In a geared servo motor, the motor's shaft is clamped inside a larger collet. Something must fill the gap between them and pass the torque on by friction. Distances are from the collet's mouth.

- Motor shaft: 9 mm, reaching 17 mm into the collet; its 12 mm shoulder stays 3 mm outside.
- Collet: 14 mm bore, 17.5 deep, 18 mm outside, with slits.
- A clamp collar of 18 mm bore is slid over the collet after this part is in place. It squeezes the collet from 1 to 7.5 mm inside the mouth, with a 5.7 kN screw.
- Torque 4.09 N m at peak, both ways; 4,500 rpm; no play or slip.
- The part must not slide to the collet's floor.
- Dry, up to about 100 °C. 3,000 a year.

The part has to close onto the shaft under the clamp and otherwise stay round. A sleeve of C45 with one slit does that: 1 mm wide, along its whole length. Without the slit, the 2.5 mm wall would take up much of the clamping force as hoop stress.

It is turned and bored in one chucking, because any offset between bore and outside becomes run-out at 4,500 rpm. The bore is 9.01 mm and the outside 13.99, so it slides in by hand and needs to close very little.

The sleeve reaches 16 mm into the collet, past the clamped zone. A rim 1 mm thick stops it at the mouth, 1.5 mm short of the floor. The rim is 17 mm across, less than the clamp collar's 18 mm bore, so the collar passes over it.

The model, in CadQuery:

```python
"""Split bushing. z = 0 is at the collet's mouth; the front end, at -z, goes into the collet, and the rim is at the rear."""

import cadquery as cq

SNUG = 0.01  # play on the diameter, of the sleeve in the collet and of the shaft in the sleeve
LEAD, EDGE = 0.5, 0.3  # lead-in chamfer, broken edge
COLLET_D = 18
COLLET_BORE = 14
COLLET_SLIT = 1
MOTOR_SHAFT_D = 9
BUSH_L = 16
BUSH_RIM = 1

bushing = (
    cq.Workplane("XY", origin=(0, 0, -BUSH_L))
    .circle((COLLET_BORE - SNUG) / 2)
    .extrude(BUSH_L)
    .faces("<Z")
    .edges()
    .chamfer(LEAD)
    .faces(">Z")
    .workplane()
    .circle((COLLET_D - 1) / 2)
    .extrude(BUSH_RIM)
    .faces(">Z")
    .workplane()
    .hole(MOTOR_SHAFT_D + SNUG)
    .edges(cq.selectors.RadiusNthSelector(0))
    .chamfer(EDGE)
)
slit = cq.Workplane("XY").box(COLLET_D, COLLET_SLIT, 3 * BUSH_L).translate((COLLET_D / 2, 0, 0))

result = bushing.cut(slit)
```
